This wheel takes the first reduction, 5.1:1, off a servo's motor. z = 0 is the top of the fixed 2.6 mm boss that it runs on; all sizes in mm.

The motor's brass pinion stands 4.7 from the wheel's axis: 10 teeth, module 0.15, 20 degrees, shift 0.7, tip 1.97, root 1.24, full teeth from z -0.1 to 0.95. On the other side, 5.0 from the axis, stands a fixed-place shaft 1.6 across. The deck round the boss lies at z -0.1, and at -0.4 within 2.8 of the axis. The next wheel passes overhead at z 1.2.

A brass pinion is joined to this wheel from above. Its lower end is a spigot of eleven cut-down teeth, 1.9 across, from z 0.1 to 0.9, with a shoulder above. The joint carries 4.3 N mm at stall.

Expect 10,700 rpm, grease, and -10 to +50 C. 100,000 a year.

5.1 x 10 gives 51 teeth. The load on them is 4.3 / 3.93 = 1.1 N, light enough for acetal, which is quiet against brass at this speed and comes out of the mould with its teeth finished.

The tip diameter is 8.07, so the tips pass the 1.6 shaft with 0.16 to spare. A shift of -0.04 sets about 0.03 of backlash at 4.7 centres. The face is 0.8, from z 0.1 to 0.9, inside the pinion's full teeth and 0.3 under the next wheel.

A hub, 2.6 across and 0.1 high, runs on the boss and keeps the teeth off the deck.

The hole is plain and round, 1.81 across. The spigot's brass teeth, 0.09 larger across, bite into it like a knurl, so nothing has to be lined up in the press. A 0.1 countersink starts them.

The gate sits in a pocket 0.25 deep under the web, 2.2 from the axis, over the lowered part of the deck, so its stub cannot rub.

The model, in FreeCAD:

```python
"""First wheel. z = 0 is the underside of its teeth, 0.1 above the top of the boss."""

import FreeCAD as App
import Part
from FreeCAD import Vector
from math import acos, cos, hypot, pi, radians, sin, sqrt, tan

FINE_LEAD_IN = 0.1
THRUST_D, THRUST_H = 2.6, 0.1  # a boss on the deck and a hub under the first wheel, which keep the brass teeth off the ABS
FIRST_WHEEL = dict(teeth=51, module=0.15, pressure_angle=20, shift=-0.04, tip_d=8.07, root_d=7.33)
FIRST_FACE = 0.8
FIRST_HUB_D, FIRST_HUB_GRIP = 1.9, 0.09  # the first pinion's cut-down teeth bite into its wheel's round hole like a knurl
GATE_X, GATE_POCKET_D, GATE_POCKET_DEPTH = 2.2, 1.2, 0.25  # takes the gate under the moulded wheel


def spline(points):
    curve = Part.BSplineCurve()
    curve.interpolate(points)
    return curve.toShape()


def tooth_outline(teeth, module, pressure_angle, shift, tip_d, root_d):
    """Involute spur teeth with fully rounded roots; the first tooth lies on +X."""
    angle, step = radians(pressure_angle), 2 * pi / teeth
    base, tip, root = module * teeth / 2 * cos(angle), tip_d / 2, root_d / 2
    involute = lambda a: tan(a) - a
    half = lambda r: (pi / 2 + 2 * shift * tan(angle)) / teeth + involute(angle) - involute(acos(min(base / r, 1)))
    at = lambda r, a: Vector(r * cos(a), r * sin(a), 0)
    rounding = module / 2
    for _ in range(30):  # the circle that touches the root and both flanks; foot is where it leaves them
        centre = root + rounding
        gap, radial_gap = step / 2 - half(centre), step / 2 - half(base)
        roll = sqrt(max(centre**2 - base**2, 0)) - base * gap
        rounding, foot = (base * gap, hypot(base, roll)) if roll > 0 else (centre * sin(radial_gap), centre * cos(radial_gap))
    flank = [foot + (tip - foot) * f for f in (0, 0.1, 0.3, 0.6, 1)]
    edges = []
    for k in range(teeth):
        a = k * step
        edges += [
            spline([at(r, a - half(r)) for r in flank]),
            Part.Arc(at(tip, a - half(tip)), at(tip, a), at(tip, a + half(tip))).toShape(),
            spline([at(r, a + half(r)) for r in reversed(flank)]),
            Part.Arc(at(foot, a + half(foot)), at(root, a + step / 2), at(foot, a + step - half(foot))).toShape(),
        ]
    return Part.Face(Part.Wire(edges))


hole = (FIRST_HUB_D - FIRST_HUB_GRIP) / 2
wheel = tooth_outline(**FIRST_WHEEL).extrude(Vector(0, 0, FIRST_FACE))
wheel = wheel.fuse(Part.makeCylinder(THRUST_D / 2, THRUST_H, Vector(0, 0, -THRUST_H))).removeSplitter()
wheel = wheel.cut(Part.makeCylinder(hole, FIRST_FACE + THRUST_H, Vector(0, 0, -THRUST_H)))
wheel = wheel.cut(Part.makeCone(hole, hole + FINE_LEAD_IN, FINE_LEAD_IN, Vector(0, 0, FIRST_FACE - FINE_LEAD_IN)))
wheel = wheel.cut(Part.makeCone(GATE_POCKET_D / 2, GATE_POCKET_D / 2 - 0.1, GATE_POCKET_DEPTH, Vector(GATE_X, 0, 0)))

result = wheel
Part.show(result)
```
